One of two upright walls that run the length of a pallet robot's welded chassis. Sizes are from mid-length and from the floor.

- Ends meet plates at ±589 mm. The top meets a frame at 302 mm, with slots of 41 x 6.5 mm at -340, 60 and 340.
- Cross plates 6 mm thick bring tabs 40 mm high: at ±128 and ±400, centred 200 up, and at ±128, centred 95 up.
- A drive unit 80 mm square passes through at 0, 100 up. It moves 14 mm up and down and tilts 3 degrees.
- A drawer slide needs M4 threads at -545, -375 and -205, 94 up.
- Cable looms run along the wall about 260 up, and cross it near both ends.
- Load: 6.7 kN at mid-length, with supports 264 ahead and 490 behind.
- Nothing lower than 25 mm. Dry indoor use.
- 400 a year.

The wall is a flat plate with many openings and no bends, so it is laser-cut from 6 mm S355, and only the M4 holes are tapped. It spans 1,178 mm and stands from 30 to 302 mm.

The drive opening decides the strength, because it lies where bending is greatest. It is 124 mm wide and reaches 168 mm up, which leaves about 12 mm over the drive unit at full swing. The 134 mm of plate above it carries 6,700 x 264 x 490 / 754 = 1.15 million N mm. Divided by 6 x 134² / 6, that is 64 MPa, or about 70 MPa with the tie slots taken off. S355 has ample reserve.

Slots of 41 x 6.5 mm take the cross plates' tabs, and three tabs on the top edge enter the frame, so these plates locate each other for welding. Upper windows near both ends let looms cross. Pairs of small slots at four places take cable ties. Two more windows lie between 175 and 350 mm.

CAD program (CadQuery, mm):

```python
"""Web, drawn lying flat: x runs from mid-length toward the robot's rear, y is the height from the floor, z the thickness."""

import cadquery as cq

SIDES = (-1, 1)  # front, rear
BODY_X = 663
WALL = 3
GROOVE = 65
DECK_Z = 320
DECK_T = 10
GROUND = 30
PLATE = 6
FRAME_T = 8
FRAME_Z = DECK_Z - DECK_T - FRAME_T
FRAME_X = BODY_X - GROOVE - WALL
BULKHEAD_X, OUTER_RIB_X = 128, 400
RIB_X = (-OUTER_RIB_X, -BULKHEAD_X, BULKHEAD_X, OUTER_RIB_X)
TAB, TAB_PLAY, WEB_TAB_X, RIB_TAB_Z, BULKHEAD_TAB_Z = 40, 0.5, (-340, 60, 340), 200, 95
LOOM_Z = 250
WEB_TIE_X = (-370, -230, 0, 385)
WHEEL_D = 200
AXLE_Z = WHEEL_D / 2
SLIDE_X = -375
SLIDE_Z = 94
SLIDE_SCREWS = (-170, 0, 170)


def patch(x0, x1, y0, y1, r=0):
    block = cq.Workplane("XY").box(x1 - x0, y1 - y0, PLATE)
    if r:
        block = block.edges("|Z").fillet(r)
    return block.translate(((x0 + x1) / 2, (y0 + y1) / 2, 0))


def tab_slots(spots):
    return (
        cq.Workplane("XY")
        .pushPoints(spots)
        .rect(PLATE + TAB_PLAY, TAB + 1)
        .extrude(PLATE, both=True)
    )


web = patch(PLATE - FRAME_X, FRAME_X - PLATE, GROUND, FRAME_Z)
for x in WEB_TAB_X:
    web = web.union(patch(x - TAB / 2, x + TAB / 2, FRAME_Z, FRAME_Z + PLATE))

web = web.cut(patch(-62, 62, 0, AXLE_Z + 68, 30))  # the drive swings in here
for x0, x1 in ((-565, -440), (175, 350), (440, 565)):
    web = web.cut(patch(x0, x1, 195, 288, 20))
web = web.cut(patch(175, 350, 70, 150, 20))
for x in WEB_TIE_X:
    for z in (LOOM_Z, LOOM_Z + 18):
        web = web.cut(patch(x - 6, x + 6, z, z + 6, 2))

web = web.cut(
    tab_slots([*((x, RIB_TAB_Z) for x in RIB_X), *((s * BULKHEAD_X, BULKHEAD_TAB_Z) for s in SIDES)])
)

screw_holes = (
    cq.Workplane("XY")
    .pushPoints([(SLIDE_X + x, SLIDE_Z) for x in SLIDE_SCREWS])
    .circle(4 / 2)
    .extrude(PLATE, both=True)
)

result = web.cut(screw_holes)
```
